- Needed: 1,500 a year, to close the rear of a joint's motor and carry the shaft's rear bearing. Heights z from the joint's rear face, angles from +x.
- Housing: Ø60 bore, rear face z 17.5. Screws M2 on a Ø64 circle at 45°, 135°, 225°, 315°; cover screws M2 pass at 0°, 120°, 180°, 270°. A Ø2 dowel at 247.5° stands out to z 15.3.
- Cover: Ø68 inside, bears on z 15.
- Bearing: Ø37, z 19.5–26.5; thrust 80 N both ways.
- Encoder board: Ø55.8, front face z 17.8, live copper except at four M2 standoffs, Ø50 circle, from 45°.
- Magnet ring hub Ø27 turns in the middle.
- Coils: inside Ø41.4, from z 24.5. Rotor from z 27.
- Five motor leads pass at x −12.3 to 3, beyond y 22.
- Dry, dusty air.

The bearing must run true to the stator, so the 59.98 mm pilot and the bearing seat are turned in one chucking, in 6061-T6. Milling and anodising follow.

The seat is bored to 37.04 mm for a bond, with a 1.1 mm lip behind the bearing. Lip and bond take the thrust in its two directions. The boss round the seat is 40 mm across, so it stands inside the coils, and it ends 0.7 mm short of the rotor.

The encoder board touches only four pads at its standoffs. The rest of the floor is milled 0.6 mm deeper, so live copper can't touch the plate.

The leads get a 16 mm wide notch, open to the rim, whose edges are tumbled smooth. The dowel's slot is open to the rim too: its flanks clock the plate, and no thin wall is left outside it.

The part in CadQuery (millimetres):

```python
"""End plate."""

from math import cos, hypot, radians, sin
import cadquery as cq

BODY_D = 70
EDGE = 0.3  # edge break and lead-in
SLIP = 0.02
DOWEL_FREE = 2.1
SPIGOT_Z = 17.5
REAR_PCD, REAR_SCREWS, REAR_HOLE_D = 64, 4, 2.4  # M2, for end plate and cover in turn
REAR_DOWEL_ANGLE = 247.5
STATOR_D = 60
BOND = 0.04
REAR_BEARING, REAR_BEARING_Z = (25, 37, 7), 19.5  # 6805
PLATE_Z, PLATE_TOP_Z, PLATE_D, PLATE_BOSS_D, PLATE_BOSS_Z, PLATE_LIP_D = 15, 21, 67.8, 40, 26.3, 34.5
PLATE_RECESS_D = 56
PLATE_RECESS_Z = 17.8
PLATE_RELIEF_Z, PLATE_PAD_W, PLATE_CORNER_R = 18.4, 5, 2.2  # the encoder board lies on four pads, 0.6 clear of the rest
LEAD_NOTCH_AT, LEAD_NOTCH_W = (-4.5, 21.5), 16  # the middle of its floor; the motor's leads pass here
STANDOFF_PCD = 50
STANDOFFS = 4
COVER_SCREW_ANGLES = [0, 120, 180, 270]
PLATE_SCREW_ANGLES = [45 + k * 360 / REAR_SCREWS for k in range(REAR_SCREWS)]
STANDOFF_ANGLES = [45 + k * 360 / STANDOFFS for k in range(STANDOFFS)]


def on_circle(pcd, angles):
    return [(pcd / 2 * cos(radians(a)), pcd / 2 * sin(radians(a))) for a in angles]


END_PLATE_SECTION = [
    (PLATE_RECESS_D, PLATE_Z), (PLATE_D, PLATE_Z), (PLATE_D, SPIGOT_Z),
    (STATOR_D - SLIP, SPIGOT_Z), (STATOR_D - SLIP, PLATE_TOP_Z), (PLATE_BOSS_D, PLATE_TOP_Z), (PLATE_BOSS_D, PLATE_BOSS_Z),
    (REAR_BEARING[1] + BOND, PLATE_BOSS_Z), (REAR_BEARING[1] + BOND, REAR_BEARING_Z),
    (PLATE_LIP_D, REAR_BEARING_Z), (PLATE_LIP_D, PLATE_RECESS_Z), (PLATE_RECESS_D, PLATE_RECESS_Z),
]


def plate_relief():
    """The floor of the plate's recess, less the pads under the standoffs."""
    wall_r = PLATE_RECESS_D / 2
    floor = cq.Workplane("XY", origin=(0, 0, PLATE_RECESS_Z))
    pads = (
        floor.polarArray((STANDOFF_PCD + PLATE_PAD_W) / 2, 0, 360, STANDOFFS)
        .slot2D(2 * PLATE_PAD_W, PLATE_PAD_W)
        .extrude(PLATE_RELIEF_Z - PLATE_RECESS_Z)
    )
    return (
        floor.circle(wall_r)
        .extrude(PLATE_RELIEF_Z - PLATE_RECESS_Z)
        .cut(pads)
        .edges("|Z")
        .filter(lambda e: hypot(e.Center().x, e.Center().y) > wall_r - 0.01)
        .fillet(PLATE_CORNER_R)
        .rotate((0, 0, 0), (0, 0, 1), STANDOFF_ANGLES[0])
    )


def lead_notch():
    return (
        cq.Workplane("XY", origin=(*LEAD_NOTCH_AT, PLATE_Z))
        .box(
            LEAD_NOTCH_W, BODY_D / 2 - LEAD_NOTCH_AT[1] + PLATE_CORNER_R, PLATE_TOP_Z - PLATE_Z,
            centered=(True, False, False),
        )
        .edges("|Z")
        .fillet(PLATE_CORNER_R)
    )


def dowel_slot():
    """Open to the plate's rim: its flanks clock the plate, and no thin wall stands outside the dowel."""
    return (
        cq.Workplane("XY", origin=(0, 0, PLATE_Z))
        .pushPoints(on_circle(PLATE_D, [REAR_DOWEL_ANGLE]))
        .slot2D(PLATE_D - REAR_PCD + DOWEL_FREE, DOWEL_FREE, REAR_DOWEL_ANGLE)
        .extrude(SPIGOT_Z - PLATE_Z)
    )


plate = (
    cq.Workplane("XZ")
    .polyline([(d / 2, z) for d, z in END_PLATE_SECTION])
    .close()
    .revolve(360, (0, 0, 0), (0, 1, 0))
    .faces("<Z or >Z")
    .edges()
    .chamfer(EDGE)
    .edges("%CIRCLE")
    .filter(lambda e: abs(e.Center().z - PLATE_TOP_Z) < 0.01 and e.radius() > PLATE_BOSS_D / 2 + 1)
    .chamfer(EDGE)
)
plate = plate.cut(plate_relief()).cut(lead_notch())
plate = (
    plate.copyWorkplane(cq.Workplane("XY", origin=(0, 0, SPIGOT_Z)))
    .pushPoints(on_circle(REAR_PCD, COVER_SCREW_ANGLES + PLATE_SCREW_ANGLES))
    .hole(REAR_HOLE_D)
)
plate = plate.cut(dowel_slot())
plate = (
    plate.copyWorkplane(cq.Workplane("XY", origin=(0, 0, PLATE_TOP_Z)))
    .pushPoints(on_circle(STANDOFF_PCD, STANDOFF_ANGLES))
    .hole(2)  # M2
)

result = plate
```
